Behind the high-tension panel of a benchtop sputter coater, a support carries a 1.4 kg variable transformer, 56 mm long, at its back and a bank of four keys, pressed with 4 N each, at its front. Seen from the front, with the transformer's shaft as origin and sizes in mm, it meets four M3 standoffs, 40 long, at (-103, 35), (-103, -45), (104, 35) and (104, -29), the transformer's M10 bush, and the key bank's M3 threads at (45, -47) and (85, -47), while a timer 44.6 square at (70, 15) reaches 64 behind the panel's face. It draws out forward through an opening that ends 112 to the right of the shaft, 44 above and 64 below, needs an M4 earth stud and M3 fixings for four cable ties, and is made 200 times a year.

Everything here bolts to one plane, so a flat plate will do: 220 x 99 mm, laser cut from 2 mm 5052 aluminium and tumbled, with no bends. The transformer's 14 N acts about 28 mm behind it, which makes 0.4 N m, and the standoffs take that over heights of 64 and 80 mm.

The timer reaches past the plate and needs a notch. At 49 mm wide it leaves 2.2 mm on either side. It is open at the top, because a closed window would leave a strip only 2.5 mm high above the timer.

The bush passes a 10.3 mm hole. Four 4.2 mm holes take pressed-in M3 nuts for the cable ties, since 2 mm of sheet would hold only four turns of thread. The surface stays bare, so that the earth stud, in a 4.5 mm hole, connects the plate and the transformer's frame without scraping paint.

The model, in OpenSCAD:

```openscad
// Control plate. Stands behind the HT panel and carries the variable transformer and the key bank
// Seen from the front, with x to the right and y upward. The transformer's shaft is at (110, 251), not on the origin; the face toward the panel is z = 0.

$fn = 96;

BODY_H = 308;
FOOT_H = 20;
PAN = 19;
DECK_Z = FOOT_H + BODY_H;
DECK_LIP = DECK_Z - PAN;
MODULE_W = 110;
HT_SPAN = [0, 2 * MODULE_W];
VOLTAGE_KNOB = [110, 251];
TIMER = [180, 266];
TIMER_CUT = 45;
KEY_BANK = [175, 204];
KEY_SCREWS = [[-20, 0], [20, 0]];
HT_PILLARS = [[7, 286], [7, 206], [214, 286], [214, 222]];
CONTROL_PLATE_T = 2;
CONTROL_PLATE_Z = [194, 293];
PLATE_EARTH = [154, 222];
SADDLE_REACH = 9;
PLATE_FACE_SADDLES = [[22, 198.5, -90], [66, 198.5, -90]];  // meters, buttons
PLATE_BACK_SADDLES = [[140, 198.5, -90], [178, 209, -90]];  // variac, timer
CLEAR_3 = 3.4;
CLEAR_4 = 4.5;
CLINCH_3 = 4.2;  // shank of the M3 clinch nuts

function shifted(points, by) = [for (p = points) p + by];

function saddle_screws(saddles) = [
    for (s = saddles)
        [s[0], s[1]] + SADDLE_REACH * [cos(s[2] + 180), sin(s[2] + 180)]
];

function about(size, middle = 0) = [middle - size / 2, middle + size / 2];

// A rectangle from u[0] to u[1] and from v[0] to v[1].
module oblong(u, v, radius) {
    offset(r = radius)
        offset(delta = -radius)
            translate([u[0], v[0]])
                square([u[1] - u[0], v[1] - v[0]]);
}

module holes(places, diameter) {
    for (p = places)
        translate(p)
            circle(d = diameter);
}

translate([0, 0, -CONTROL_PLATE_T])
    linear_extrude(height = CONTROL_PLATE_T)
        difference() {
            oblong(HT_SPAN, CONTROL_PLATE_Z, 3);
            oblong(about(TIMER_CUT + 4, TIMER[0]), [TIMER[1] - TIMER_CUT / 2 - 2, DECK_LIP], 2);
            holes(HT_PILLARS, CLEAR_3);
            holes([VOLTAGE_KNOB], 10.3);
            holes([PLATE_EARTH], CLEAR_4);
            holes(shifted(KEY_SCREWS, KEY_BANK), CLEAR_3);
            holes(saddle_screws(concat(PLATE_FACE_SADDLES, PLATE_BACK_SADDLES)), CLINCH_3);
        }
```
